Top member of a rising door sash on an enclosed mill. It closes the frame above the pane and carries the steel latch that the door interlock grips.

Datum: the sash's centre line, and the top edge of the pane's opening.

- The uprights' inner faces are 537 mm either side of centre. Through each come two M6 screws, 25 and 75 mm above the opening, reaching 10 mm past that face.
- The pane, 4 mm thick, comes in a rubber lining whose tongue is 6.5 mm wide and 11 mm deep.
- The latch lies flat 100 mm above the opening. It is 4 mm thick, with two M4 x 10 screws 30 mm apart, centred 490 mm to the right.
- The interlock holds the latch 64 mm inward of the sash's middle plane. Someone may force the sash up with 200 N.
- The sash slides in a channel 20 mm deep.

Chips and dust. 120 a year.

The rail is a 6063 extrusion, 18 mm thick to run free in the 20 mm channel, 100 mm high and 1,074 mm long. A profile gives the pane's groove, 6.5 x 11 mm, and the screw ports in one pass, and it needs only sawing, drilling and tapping before it is anodised.

Inside, it is hollow with 2.5 mm side walls. Two solid webs, 25 and 75 mm above the opening, each have a 5 mm port, which is tapped M6 for 18 mm at both ends. The uprights' screws use 10 mm of that.

The latch decides the outer edge. Forced up with 200 N, the sash makes the latch pry about the rail's inner corner. That is rounded by 1.5 mm, so the latch bears 7.5 mm from the middle: 200 x 56.5 / 7.5 is about 1,510 N, or 755 N on each M4 screw. A 2.5 mm wall would give those screws only three or four turns. I make the edge 6 mm thick, so the full 6 mm of screw left under the latch is engaged.

The model, in FreeCAD:

```python
"""Latch rail, drawn upside down about its middle.

y runs down, from 50 mm above the pane's opening; z runs to the right from the sash's centre line.
"""

import math

import FreeCAD as App
import Part
from FreeCAD import Vector

WALL = 3
PORT = 5
PORT_TAP = 18
BAR_T, BAR_H, WIDE_H, BAR_EDGE, BAR_WEB, GROOVE_W, GROOVE = 18, 50, 100, 6, 10, 6.5, 11
RAIL_PORTS = (-25, 25)
SASH_W = 1174
SASH_RAIL = SASH_W - 2 * BAR_H
LATCH_X = 490
LATCH_PITCH = 30
SIDES = (-1, 1)

length = SASH_RAIL
height = WIDE_H
edge_taps = [LATCH_X + s * LATCH_PITCH / 2 for s in SIDES]


def full_length_box(width, depth, y):
    return Part.makeBox(width, depth, length, Vector(-width / 2, y, -length / 2))


# Frame bar, with the groove for a pane along +y
bar = full_length_box(BAR_T, height, -height / 2)
long_edges = [
    e for e in bar.Edges if abs(e.Vertexes[0].Z - e.Vertexes[-1].Z) > length / 2
]
bar = bar.makeFillet(1.5, long_edges)

cavity_h = height - BAR_EDGE - GROOVE - WALL
webs = [full_length_box(BAR_T, BAR_WEB, y - BAR_WEB / 2) for y in RAIL_PORTS]
cavity = full_length_box(BAR_T - 5, cavity_h, BAR_EDGE - height / 2).cut(webs)
groove = full_length_box(GROOVE_W, GROOVE, height / 2 - GROOVE)
bar = bar.cut(cavity).cut(groove)

for y in RAIL_PORTS:
    bar = bar.cut(Part.makeCylinder(PORT / 2, length, Vector(0, y, -length / 2)))

# line along each port
r = 1.6 * math.sqrt(2) / 2
for s in SIDES:
    for y in RAIL_PORTS:
        x = s * BAR_T / 2
        corners = [(x + r, y), (x, y + r), (x - r, y), (x, y - r), (x + r, y)]
        outline = Part.makePolygon([Vector(px, py, -length / 2) for px, py in corners])
        bar = bar.cut(Part.Face(outline).extrude(Vector(0, 0, length)))

for s in SIDES:
    for y in RAIL_PORTS:
        tap = Part.makeCylinder(
            6 / 2, PORT_TAP, Vector(0, y, s * length / 2), Vector(0, 0, -s)
        )
        bar = bar.cut(tap)

latch_taps = [
    Part.makeCylinder(4 / 2, BAR_EDGE + 2, Vector(0, -height / 2, z), Vector(0, 1, 0))
    for z in edge_taps
]
result = bar.cut(latch_taps)
Part.show(result)
```
